A weekly pill organizer needs 1.4 million of these a year: each holds one day's tablets in four cups of at least 7.5 mL and is pressed into a tray bay with 60 N, with identical ones 25 mm in front and behind. From the bay's floor, centreline and mid-length, the end walls stand 53.05 mm out at 16.5 mm height, with 90° V grooves reaching 53.85 mm, one on the centreline at one end and two 6 mm either side of it at the other; an 11 mm high rib backs the piece at 11.74 mm, and a springy bar over a 5 mm wide opening faces it 9.6 mm in front, its underside 8.6 mm up and sloping down forward at 55° to vertical. Each cup's lid opens with 3 to 10 N, swings 80° in the tray, closes its cup within 0.5 mm and names its dose in braille, indoors and touching medicine.

Four lids on 1.4 million strips rule out fitting hinges by hand, so cups and lids are one injection moulding in food-grade clarified polypropylene. It is moulded with its lids open, and they are folded while warm. Each web is 0.3 mm thick with a 1.57 mm land, which folds into a half circle of 0.5 mm radius.

The lid rises 1.7 mm toward a lip that overhangs the front wall by 2.5 mm, so a nail gets in above the neighbour's lid. Two 0.25 mm beads on the front wall's crest hold it. They strip from the mould without slides; the opening force is to be tested. Skirts land on the dividers with a 0.1 mm gap.

The braille's dots stand 2.5 mm apart both ways and its letters 6 mm from one to the next, so four letters take 21.7 mm of the lid's 25.8 mm. With dots 2.3 mm apart across and 1.7 mm down, and no regular gap between letters, a finger couldn't tell where one letter ends, and the lids would not name their doses legibly.

The walls are 1.1 mm thick, and a 5 mm scoop helps a finger sweep tablets out. A central lug, 0.9 mm proud, catches under the bar at 8 mm height. Keys 0.8 mm proud, one at one end and two at the other, let the strip in one way round.

CAD program (build123d, mm):

```python
"""Day strip. Four cups with their lids. As moulded (not shut), the lids lie open at 180 degrees."""

from math import pi, radians, sqrt, tan
from build123d import *

DOSES = ["bed", "evening", "noon", "morning"]
DAY_PITCH, CELL_PITCH = 25, 26.4
CELL_X = [(i - (len(DOSES) - 1) / 2) * CELL_PITCH for i in range(len(DOSES))]
DRAFT, SIDE_DRAFT, RIB_DRAFT, SHUT_OFF_DRAFT, LEAD_IN = 1, 2, 0.5, 3, 30  # degrees
SIDE_SLOPE, RIB_SLOPE, SHUT_OFF_SLOPE, LEAD_SLOPE = (tan(radians(a)) for a in (SIDE_DRAFT, RIB_DRAFT, SHUT_OFF_DRAFT, LEAD_IN))
STANDING, HANGING = (Align.CENTER, Align.CENTER, Align.MIN), (Align.CENTER, Align.CENTER, Align.MAX)
LID_L, LID_W, LID_R, LIP_W, SKIRT_T = 25.8, 23.9, 1.5, 2.5, 1.1
LID_T, EDGE_R, LID_GAP = 0.9, 0.3, 0.1  # the lid lands on the rim across this gap
LID_RISE = 1.7  # from hinge to lip, so that a nail gets under the lip above the next day's lid
BAND_L, BAND_W, BAND_R, BAND_Y = 22.5, 2.1, 0.5, -10.5
DISC_D, DISC_Y = 4.6, -5.8
BAND_H, DISC_DEPTH, BEVEL = 0.3, 0.15, 45
DOT_D, DOT_PITCH, LETTER_PITCH, DOT_Y = 1.2, 2.5, 6, 8.7
DOT_H = 0.4
BRAILLE = {  # BED, EVE, NOON and MORN, read from the hinge side, with two columns to a letter
    "bed":     ["......", "o.o..o", "oo.o.o"],
    "evening": ["..oo..", "o..oo.", ".o.o.o"],
    "noon":    [".o.o.o.o", "o.o.o.o.", "oo.o.ooo"],
    "morning": [".o.o.o.o", "o.ooo...", "oo.o.ooo"],
}
STRIP_L, STRIP_R, SCOOP_R = len(DOSES) * CELL_PITCH, 1.8, 5
STRIP_H, WALL, DIVIDER, CUP_R = 20, 1.1, 1.3, 0.8
FOOT_L, FOOT_T, GATE_W, GATE_H = 7, 0.9, 2.5, 0.8
BACK, FRONT = LID_W / 2, LIP_W - LID_W / 2
STRIP_W, STRIP_Y, LID_Z = BACK - FRONT, (BACK + FRONT) / 2, STRIP_H + LID_GAP
KEY_OUT, KEY_R, KEY_SPACING = 0.8, 0.5, 12
KEY_H = 8  # the bay has centred the strip before the keys' points reach their grooves
KEYS = [(-1, -KEY_SPACING / 2), (-1, KEY_SPACING / 2), (1, 0)]  # (end, y): the strip fits one way round only
HINGE_L = 13
WEB, BLEND = 0.3, 0.25
LOOP_R = (LID_GAP + LID_T) / 2
WEB_LAND = pi * LOOP_R
HINGE_Y, HINGE_Z = BACK + BLEND, STRIP_H - WEB / 2 + LOOP_R
FOLD = Axis((0, HINGE_Y + WEB_LAND / 2, HINGE_Z), (1, 0, 0))
CATCH_L, CREST_H, NIB_T = 20, 1.4, 0.75
BEAD_L, BEAD, BEAD_Z, BEAD_LAND, BEAD_PLAY = 4, 0.25, 0.6, 0.15, 0.03  # low enough to strip from the mould
PRELOAD = 0.1  # the rib is moulded so much further forward than it sits, and presses on the crest
CATCH_PLANE = Plane.YZ.shift_origin((0, FRONT + WALL, STRIP_H))
DETENT_H = 8
LUG_L, LUG_OUT, LUG_LAND = 4, 0.9, 0.4
HOLD = 55  # degrees from the way out
HOLD_SLOPE = tan(radians(HOLD))
PLAY = 0.25


def v_rib(reach, tip_r, height):
    """An upright rib or groove that hangs from the origin, with square flanks and a round tip that reaches so far along x."""
    side = sqrt(2) * (reach - tip_r) + 2 * tip_r
    with BuildPart() as part:
        with BuildSketch():
            RectangleRounded(side, side, tip_r, rotation=45)
        extrude(amount=-height, taper=DRAFT)
    return part.part


def key():
    """A rib for the strip's end, with a chisel point that finds its groove but stops on a plain rim."""
    with BuildPart() as part:
        add(v_rib(KEY_OUT, KEY_R, KEY_H))
        with BuildSketch(Plane.YZ):
            Polygon((0, -KEY_H), (KEY_H * LEAD_SLOPE, 0), (-KEY_H * LEAD_SLOPE, 0), align=None)
        extrude(amount=2 * KEY_OUT, both=True, mode=Mode.INTERSECT)
    return part.part


def hinge_root():
    """One end of a hinge web: flush with the face above it, and blended below and at both sides."""
    length, height = HINGE_L + 2 * BLEND, WEB + BLEND
    with BuildPart() as part:
        with Locations((0, HINGE_Y - WALL / 2, 0)):
            Box(length, WALL, height, align=HANGING)
        with Locations((0, HINGE_Y, -height)):
            Cylinder(BLEND, length, rotation=(0, 90, 0), mode=Mode.SUBTRACT)
            with GridLocations(length, 0, 2, 1):
                Cylinder(BLEND, 2 * height, mode=Mode.SUBTRACT)
    return part.part


def web(shut):
    """The thin land of one hinge, behind a cup at x = 0."""
    with BuildPart() as part:
        with BuildSketch(Plane.YZ.shift_origin((0, HINGE_Y, HINGE_Z))):
            if shut:
                Circle(LOOP_R + WEB / 2)
                Circle(LOOP_R - WEB / 2, mode=Mode.SUBTRACT)
                split(bisect_by=Plane.YZ)
            else:
                with Locations((WEB_LAND / 2, -LOOP_R)):
                    Rectangle(WEB_LAND, WEB)
        extrude(amount=HINGE_L / 2, both=True)
    return part.part


def beads(length):
    """The two beads of a cup at x = 0. They lead in at about 30 degrees and hold at 45."""
    with BuildPart() as part:
        with BuildSketch([CATCH_PLANE.offset(end * (CATCH_L - BEAD_L) / 2) for end in (-1, 1)]):
            Polygon((0, BEAD_Z), (BEAD, BEAD_Z + BEAD), (BEAD, BEAD_Z + BEAD + BEAD_LAND), (0, CREST_H), align=None)
        extrude(amount=length / 2, both=True)
    return part.part


def catch_rib():
    """The lid's half of a catch: a rib from skirt to skirt, with a lead-in and a groove for each bead."""
    crown = LID_GAP + LID_RISE
    with BuildPart() as part:
        with BuildSketch(CATCH_PLANE):
            Polygon((0, crown), (0, LID_GAP + BEAD / LEAD_SLOPE), (BEAD, LID_GAP), (NIB_T, LID_GAP),
                    (NIB_T + LID_RISE * LEAD_SLOPE, crown), align=None)
        extrude(amount=LID_L / 2 - SKIRT_T, both=True)
        add(beads(BEAD_L + 2 * PLAY), mode=Mode.SUBTRACT)
    return part.part


def lid(dose, shut):
    """The lid of a cup at x = 0, in its shut place."""
    top = Plane((0, 0, LID_Z + LID_T + LID_RISE / 2), x_dir=(1, 0, 0), z_dir=(0, LID_RISE, LID_W))
    with BuildPart() as part:
        with BuildSketch(Plane.XY.offset(LID_Z)):
            RectangleRounded(LID_L, LID_W, LID_R)
        extrude(amount=LID_T + 2 * LID_RISE)
        split(bisect_by=top, keep=Keep.BOTTOM)
        fillet(part.faces().sort_by(Axis.Z)[-1].edges(), EDGE_R)
        # The underside is hollow between two side skirts, which land on the rim
        with BuildSketch(Plane.YZ.shift_origin((0, 0, LID_Z))):
            Polygon((BACK, 0), (-BACK, LID_RISE), (-BACK, 0), align=None)
        extrude(amount=LID_L / 2 - SKIRT_T, both=True, mode=Mode.SUBTRACT)
        add([Pos(Y=BEAD_PLAY if shut else BEAD_PLAY - PRELOAD) * catch_rib(), Pos(Z=LID_Z + LID_T) * hinge_root()])
        # Grip band, shallow disc and braille
        with BuildSketch(top):
            with Locations((0, BAND_Y)):
                RectangleRounded(BAND_L, BAND_W, BAND_R)
        extrude(amount=BAND_H, taper=BEVEL)
        with BuildSketch(top):
            with Locations((0, DISC_Y)):
                Circle(DISC_D / 2)
        extrude(amount=-DISC_DEPTH, taper=BEVEL, mode=Mode.SUBTRACT)
        dome_r = (DOT_D ** 2 / 4 + DOT_H ** 2) / (2 * DOT_H)
        with Locations([top * Pos((i // 2 - (len(row) / 2 - 1) / 2) * LETTER_PITCH + (i % 2 - 0.5) * DOT_PITCH,
                                  DOT_Y - j * DOT_PITCH, DOT_H - dome_r)
                        for j, row in enumerate(BRAILLE[dose]) for i, dot in enumerate(row) if dot == "o"]):
            Sphere(dome_r, arc_size1=0, align=STANDING)
    return part.part


def detent_block(outline, length, taper):
    """A side view drawn from the front wall at the detent's height, so long there, with ends that lean in upward by the taper."""
    with BuildPart() as part:
        with BuildSketch(Plane.YZ.shift_origin((0, FRONT, DETENT_H))):
            Polygon(*outline, align=None)
        extrude(amount=length / 2, both=True)
        draft(part.faces().filter_by(Axis.X), Plane.XY.offset(DETENT_H), taper)
    return part.part


def lug():
    """The strip's half of a detent. It holds on a steep shoulder, below a flat that is drafted toward the rim."""
    rim = STRIP_H - DETENT_H
    flat = (rim - LUG_OUT / HOLD_SLOPE) * RIB_SLOPE
    return detent_block([(WALL, rim), (0, rim), (-flat, (LUG_OUT - flat) / HOLD_SLOPE), (-LUG_OUT, 0), (-LUG_OUT, -LUG_LAND),
                         (WALL, -LUG_LAND - (LUG_OUT + WALL) / LEAD_SLOPE)], LUG_L, -SHUT_OFF_DRAFT)


def trough(inset):
    """The strip's outside, or its inside one wall further in: drafted, with a scoop along the front of the floor."""
    rim = Plane.XY.shift_origin((0, STRIP_Y, 0)).offset(STRIP_H)
    with BuildPart() as part:
        with BuildSketch(rim):
            Rectangle(STRIP_L - 2 * inset, STRIP_W - 2 * inset)
        extrude(amount=inset - STRIP_H)
        draft(part.faces().filter_by(Axis.X), rim, -DRAFT)
        draft(part.faces().filter_by(Axis.Y), rim, -SIDE_DRAFT)
        fillet(part.edges().group_by(Axis.Z)[0].sort_by(Axis.Y)[0], SCOOP_R + WALL - inset)
    return part.part


def corners(body):
    """The sharp edges of a trough below its rim."""
    levels = body.edges().group_by(Axis.Z)
    return body.edges().filter_by(Axis.X, reverse=True) - levels[-1] + levels[0].group_by(Axis.Y)[-1]


shut = True

with BuildPart() as cups:
    add(trough(WALL))
    with BuildSketch():
        with GridLocations(CELL_PITCH, 0, len(DOSES) - 1, 1):
            Rectangle(DIVIDER + 2 * STRIP_H * RIB_SLOPE, DAY_PITCH)
    extrude(amount=STRIP_H, taper=RIB_DRAFT, mode=Mode.SUBTRACT)
    fillet(corners(cups), CUP_R)
with BuildPart() as part:
    add(trough(0))
    fillet(corners(part), STRIP_R)
    # The dividers run on under the scoop as feet
    with BuildSketch(Plane.XY.shift_origin((0, FRONT + WALL + FOOT_L / 2, 0))):
        with GridLocations(CELL_PITCH, 0, len(DOSES) - 1, 1):
            SlotOverall(FOOT_L, FOOT_T, rotation=90)
    extrude(amount=SCOOP_R + WALL, taper=-RIB_DRAFT)
    with Locations([(end * STRIP_L / 2, y, STRIP_H) for end, y in KEYS]):
        add(key())
    add(lug())
    # Gate tabs at the outer dividers
    with Locations([(end * CELL_PITCH, FRONT, STRIP_H) for end in (-1, 1)]):
        Box(GATE_W, 2 * LUG_OUT, GATE_H, align=HANGING)
    add(cups, mode=Mode.SUBTRACT)
    # The front wall runs on above the rim as a crest under each lid
    with BuildSketch([CATCH_PLANE.offset(x) for x in CELL_X]):
        Polygon((0, 0), (0, CREST_H), (-WALL - CREST_H * SIDE_SLOPE, CREST_H), (-WALL, 0), align=None)
    extrude(amount=CATCH_L / 2, both=True)
    # Beads, hinges and lids
    for x, dose in zip(CELL_X, DOSES):
        with Locations((x, 0, 0)):
            add([beads(BEAD_L), Pos(Z=STRIP_H) * hinge_root(), web(shut), lid(dose, shut).rotate(FOLD, 0 if shut else 180)])

result = part.part
```
